Two of a toy quadcopter's four rotors turn anticlockwise, seen from above, and this is the part for them: 200,000 a year.

It sits on a driven spigot whose top is the datum, z = 0. The spigot is 3.2 mm in diameter, with a flat 1.3 mm off the axis over its top 2.8 mm. A 1.4 × 4 mm screw, head 2.7 mm across and 1.16 high, goes in from above and needs 3 mm of hold in the spigot. The gear that carries the spigot turns with it and reaches up to z -4.75. A fixed rim and pinion below reach up to z -4.2, from 5.3 out to 12 mm from the axis, and the rotor can drop 0.35 mm. The nearest duct wall is 35.5 mm from the axis.

It must give 0.18 N at about 12,200 rpm and survive 15,000 rpm and knocks. The clockwise rotors carry one raised mark under each blade; owners must be able to tell these apart.

Blades strike walls and furniture, so they should bend before they break. PP does that, and injection moulding gives thin, twisted blades in one shot.

There are three blades, 65 mm across the tips, which leaves almost 3 mm to the nearest wall. The chord is 10.1 mm near the root and 8.1 mm near the tip, and the pitch falls from about 18° to 15°. Measured along the axis, blades are 0.75 mm thick in the middle and 0.5 mm at the edges; square to the blade, the middle is about 0.72 mm. Whether they give 0.18 N at 12,200 rpm is to be tested.

The lowest edge passes 1.5 mm over the fixed rim, and still more than 1 mm when the rotor drops.

The hub is 4.8 mm across. Its bore has 0.03 mm of play round the spigot, and the flat carries the torque. A 0.75 mm floor lies under the screw's head, so 3.25 mm of screw holds in the spigot. Two pips under each blade mark the hand.

CAD program (CadQuery, mm):

```python
"""Anticlockwise rotor. The spigot's top, z = 0 in the brief, lies at z = 42.45 here."""

import math
import cadquery as cq

SLOPE = math.tan(math.radians(1))  # draft of the plastic pieces
SCREW_HEAD_D = 2.7
CLEAR_D = 1.6
GEAR_W = 2
SPIGOT_D = 3.2
SPIGOT_FLAT = 1.3
SPIGOT_PLAY = 0.03
MARK, MARK_PITCH, MARK_R = (1.2, 0.3), 2, 14  # one pip under each blade of a clockwise rotor, two for the other hand
WALL = 0.75
DECK_Z = 35
HUB_TOP, HUB_D, HEAD_SINK = 44, 4.8, 0.8
TEETH_Z = DECK_Z + 0.7
SCREW_SEAT = HUB_TOP - HEAD_SINK
SPIGOT_TOP = SCREW_SEAT - WALL
HUB_FOOT = TEETH_Z + GEAR_W + 0.1
BLADE = [(1.2, -1.6, 1.5, 0.6, 1.6), (4.8, -2, 3.7, 0.75, 2.5), (8.3, -2.4, 7.2, 0.9, 4), (30.8, -3.6, 4.2, 1.5, 3.6), (32, -3.2, 3.7, 1.6, 3.45), (32.6, -2.3, 2.8, 1.65, 3.05)]
BLADES, BLADE_T, BLADE_EDGE, CAMBER = 3, 0.75, 0.5, 0.06


def turned(profile):
    """A solid of revolution about z from (radius, z) points."""
    return cq.Workplane("XZ").polyline(profile).close().revolve(360, (0, 0, 0), (0, 1, 0))


def taper(d, z0, z1, at=(0, 0), slope=SLOPE):
    """A drafted round that is d across at z0 and narrows toward z1."""
    return turned([(0, z0), (d / 2, z0), (d / 2 - slope * abs(z1 - z0), z1), (0, z1)]).translate((*at, 0))


def pip(z, x, y):
    """A mark of a rotor's hand, on a face that looks down."""
    return taper(MARK[0], z + 0.2, z - MARK[1], (x, y), 0.3)


def spigot(play=0.0):
    """The gear's spigot, whose flat drives the rotor."""
    r, flat_z = SPIGOT_D / 2 + play, SPIGOT_TOP - 2.8 + 2 * play
    flat = cq.Workplane("XY").box(2, 4, HUB_TOP - flat_z, centered=(False, True, False)).translate((SPIGOT_FLAT + play, 0, flat_z))
    return turned([(0, TEETH_Z), (r, TEETH_Z), (r, SPIGOT_TOP - 0.3), (r - 0.2, SPIGOT_TOP), (0, SPIGOT_TOP)]).cut(flat)


def camber_line(lead, trail, lead_deep, trail_deep, lift=0.0, crown=0.0):
    """Three (y, z) points of a blade station's arc."""
    return [
        (lead, HUB_TOP - lead_deep + lift),
        ((lead + trail) / 2, HUB_TOP - (lead_deep + trail_deep) / 2 + CAMBER * (trail - lead) + crown),
        (trail, HUB_TOP - trail_deep + lift),
    ]


def station(r, *row):
    """A blade's section at radius r."""
    back, face = (camber_line(*row, side * BLADE_EDGE / 2, side * BLADE_T / 2) for side in (1, -1))
    return (
        cq.Workplane("YZ", origin=(r, 0, 0))
        .moveTo(*back[0])
        .threePointArc(back[1], back[2])
        .lineTo(*face[2])
        .threePointArc(face[1], face[0])
        .close()
        .val()
    )


def blade_pip(r):
    """A pip under the middle of the blade, at radius r."""
    (y0, z0), (y1, z1) = (camber_line(*row[1:], crown=-BLADE_T / 2)[1] for row in BLADE[2:4])
    t = (r - BLADE[2][0]) / (BLADE[3][0] - BLADE[2][0])
    return pip(z0 + t * (z1 - z0) + 0.1, r, y0 + t * (y1 - y0))


def make_clockwise_rotor():
    """Drawn at its height on the rotor's axis."""
    rotor = turned([(0, HUB_FOOT), (HUB_D / 2 - 0.04, HUB_FOOT), (HUB_D / 2, HUB_TOP - 2.8), (HUB_D / 2, HUB_TOP - 0.2), (HUB_D / 2 - 0.2, HUB_TOP), (0, HUB_TOP)])
    blade = cq.Workplane(obj=cq.Solid.makeLoft([station(*row) for row in BLADE], True))
    for k in range(BLADES):
        rotor = rotor.union(blade.rotate((0, 0, 0), (0, 0, 1), 360 * k / BLADES))
    return (
        rotor.cut(spigot(SPIGOT_PLAY))
        .cut(taper(CLEAR_D, HUB_FOOT, HUB_TOP, slope=0))
        .cut(taper(SCREW_HEAD_D + 0.3, HUB_TOP + 0.1, SCREW_SEAT))
        .cut(taper(SPIGOT_D + 0.35, HUB_FOOT, HUB_FOOT + 0.4, slope=0.6))
    )


rotor = make_clockwise_rotor()
for r in (MARK_R, MARK_R + MARK_PITCH):
    for k in range(BLADES):
        rotor = rotor.union(blade_pip(r).rotate((0, 0, 0), (0, 0, 1), 360 * k / BLADES))

result = rotor.mirror("XZ")
```
